The column holds an air cylinder above the die of a benchtop press. Datum: base plate's top under the tool axis; x right, y rear, z up.

- Base: M8 screws from below at (±12, 92.5); 5 mm dowel hole at (0, 82.5), slot at (0, 102.5).
- Cylinder's spacer block: rear face y = 75, z = 251 to 336; M6 threads at x = ±11, z = 274 and 314; 5 mm dowels at x = 0, z = 261 and 326.
- Gussets, inner faces 52 mm apart: M6 screws at z = 42, y = 83.5 and 101.5.
- Regulator bracket, right: M5 at y = 84, z = 371 and 395.
- Rear, M4: valve (−5.5 and 16.5, z = 260), distributor (±10, z = 143), clip (−12, z = 60). Left, M4: clip at y = 92.5, z = 345.
- Load: 483 N upward on the tool axis; the tool may shift 0.1 mm.
- Light; 30 yearly.

Stiffness matters more than strength here. With the column 35 mm thick, its centre is 92.5 mm from the load, so it bends with 44.7 Nm. The gussets fix the width at 52 mm. Where two 11 mm counterbores cut the section, the stress is about 8 MPa. The lean of the column and the tilt of the cylinder partly cancel at the tool, which moves less than 0.1 mm.

6061 bar milled on all sides does this at a third of steel's weight. The height of 421 mm leaves 26 mm above the top bracket screw.

Spacer screws pass through from the rear with sunk heads, so the valve can lie flat against that face. A third pair of these holes, at z = 354, stays empty. In front, a reamed hole and an upright slot take the spacer's dowels. The foot has M8 threads 20 mm deep and reamed holes for two pressed dowels.

The model, in CadQuery:

```python
"""Column."""

import cadquery as cq

WAYS = {"+X": (1, 0, 0), "-X": (-1, 0, 0), "+Y": (0, 1, 0), "-Y": (0, -1, 0), "+Z": (0, 0, 1), "-Z": (0, 0, -1)}
COARSE = {4: 0.7, 5: 0.8, 6: 1, 8: 1.25}
CLEAR = {6: 6.6}
LEAD_IN = 0.4
DRILL_POINT = 0.3
DOWEL = 5
DOWEL_DEEP = 6.5
DOWEL_SLOT_L = 6  # 5 H8 wide: it clocks the piece, and lets the dowels' distance stray 0.5 either way
EDGE_BREAK, CORNER_R = 0.4, 1  # rims and corners of the milled blocks


def seats(face, at):
    """A place at each hole's mouth, with z pointing out of the face."""
    way, level = face
    k = "XYZ".index(way[1])
    return [cq.Location(cq.Plane((*p[:k], level, *p[k:]), normal=WAYS[way])) for p in at]


def drill(body, face, at, profile):
    """Cuts a pattern of round holes, given by their half section: radius, and height above the mouth."""
    tool = cq.Workplane("XZ").polyline(profile).close().revolve(360, (0, 0, 0), (0, 1, 0)).val()
    for seat in seats(face, at):
        body = body.cut(cq.Workplane(obj=tool.moved(seat)))
    return body


def pilot(d, depth):
    """The end of a hole, left by the drill that goes before tap or reamer."""
    return [(d / 2, -depth), (0, -depth - DRILL_POINT * d)]


def tap(body, face, at, d, depth):
    pitch = COARSE[d]
    drilled = round(d - pitch + 0.01, 1)
    profile = [(0, 0), (d / 2, 0), (d / 2, -depth), (drilled / 2, -depth), *pilot(drilled, depth + 2.5 * pitch)]
    return drill(body, face, at, profile)


def ream(body, face, at, d, depth):
    drilled = round(d - 0.1, 1)
    profile = [
        (0, 0), (d / 2 + LEAD_IN, 0), (d / 2, -LEAD_IN), (d / 2, -depth),
        (drilled / 2, -depth), *pilot(drilled, depth + 1)]
    return drill(body, face, at, profile)


RAIL = 25
BASE_T = 22
BASE_TOP = RAIL + BASE_T
COLUMN_W, COLUMN_FRONT, COLUMN_T, COLUMN_H = 52, 75, 35, 421
COLUMN_REAR, COLUMN_Y = COLUMN_FRONT + COLUMN_T, COLUMN_FRONT + COLUMN_T / 2
COLUMN_FOOT_AT, COLUMN_DOWEL_AT = [(-12, COLUMN_Y), (12, COLUMN_Y)], [(0, COLUMN_Y - 10), (0, COLUMN_Y + 10)]
GUSSET_SIDE_AT = [(COLUMN_Y - 9, 42), (COLUMN_Y + 9, 42)]
BODY_Z = 298
VALVE_X = 5.5
VALVE_Z = 320
VALVE_FIXING_AT = [(-11, -13), (11, -13)]
BRACKET_Y = (50, 92)
BRACKET_HOLES_AT = [(BRACKET_Y[1] - 8, z) for z in (418, 442)]
HUB_Z = 190
HUB_HOLES_AT = [(-10, 0), (10, 0)]
BAND_REACH = {3: 9.5, 8: 12}  # by the bundle's diameter: from its axis to the screw
SPACER_PITCH = 40
SPACER_AT = [(s * 11, 23 + k * SPACER_PITCH) for k in range(3) for s in (-1, 1)]  # the column's top pair stays empty
SPACER_DOWELS_AT = [(0, 10), (0, 75)]
HEAD_D, HEAD_DEEP = 11, 7

LEFT, RIGHT = ("-X", -COLUMN_W / 2), ("+X", COLUMN_W / 2)
FRONT, REAR = ("-Y", COLUMN_FRONT), ("+Y", COLUMN_REAR)
FOOT = ("-Z", 0)

column = (
    cq.Workplane("XY")
    .box(COLUMN_W, COLUMN_T, COLUMN_H, centered=(True, False, False))
    .translate((0, COLUMN_FRONT, 0))
)
column = column.edges("|Y").fillet(CORNER_R)
column = column.faces("|Y").edges().chamfer(EDGE_BREAK)

# Screws that hold the spacer, with their heads sunk in the rear
column = drill(column, REAR, [(x, z + BODY_Z - BASE_TOP) for x, z in SPACER_AT], [
    (0, 0), (HEAD_D / 2 + LEAD_IN, 0), (HEAD_D / 2, -LEAD_IN), (HEAD_D / 2, -HEAD_DEEP),
    (CLEAR[6] / 2, -HEAD_DEEP), (CLEAR[6] / 2, -COLUMN_T), (0, -COLUMN_T)])

# Gussets, switch clip and column clip
for side in (LEFT, RIGHT):
    column = tap(column, side, GUSSET_SIDE_AT, 6, 16)
column = tap(column, LEFT, [(COLUMN_Y, 345)], 4, 10)
column = tap(column, REAR, [(-BAND_REACH[8], 60)], 4, 10)

# The spacer's two dowels: a reamed hole, and a slot that points at it
hole_at, slot_at = [(x, z + BODY_Z - BASE_TOP) for x, z in SPACER_DOWELS_AT]
column = ream(column, FRONT, [hole_at], DOWEL, DOWEL_DEEP)
slot_plane = cq.Plane((slot_at[0], COLUMN_FRONT, slot_at[1]), xDir=WAYS["+Z"], normal=WAYS["+Y"])
column = column.cut(cq.Workplane(slot_plane).slot2D(DOWEL_SLOT_L, DOWEL).extrude(DOWEL_DEEP))
column = column.cut(
    cq.Workplane(slot_plane)
    .slot2D(DOWEL_SLOT_L + 2 * LEAD_IN, DOWEL + 2 * LEAD_IN)
    .extrude(LEAD_IN, taper=45)
)

# Valve, hub and bracket
column = tap(column, REAR, [(VALVE_X + x, VALVE_Z + y - BASE_TOP) for x, y in VALVE_FIXING_AT], 4, 10)
column = tap(column, REAR, [(x, HUB_Z - BASE_TOP) for x, _ in HUB_HOLES_AT], 4, 10)
column = tap(column, RIGHT, [(y, z - BASE_TOP) for y, z in BRACKET_HOLES_AT], 5, 13)

# Foot
column = tap(column, FOOT, COLUMN_FOOT_AT, 8, 20)
column = ream(column, FOOT, COLUMN_DOWEL_AT, DOWEL, DOWEL_DEEP)

result = column
```
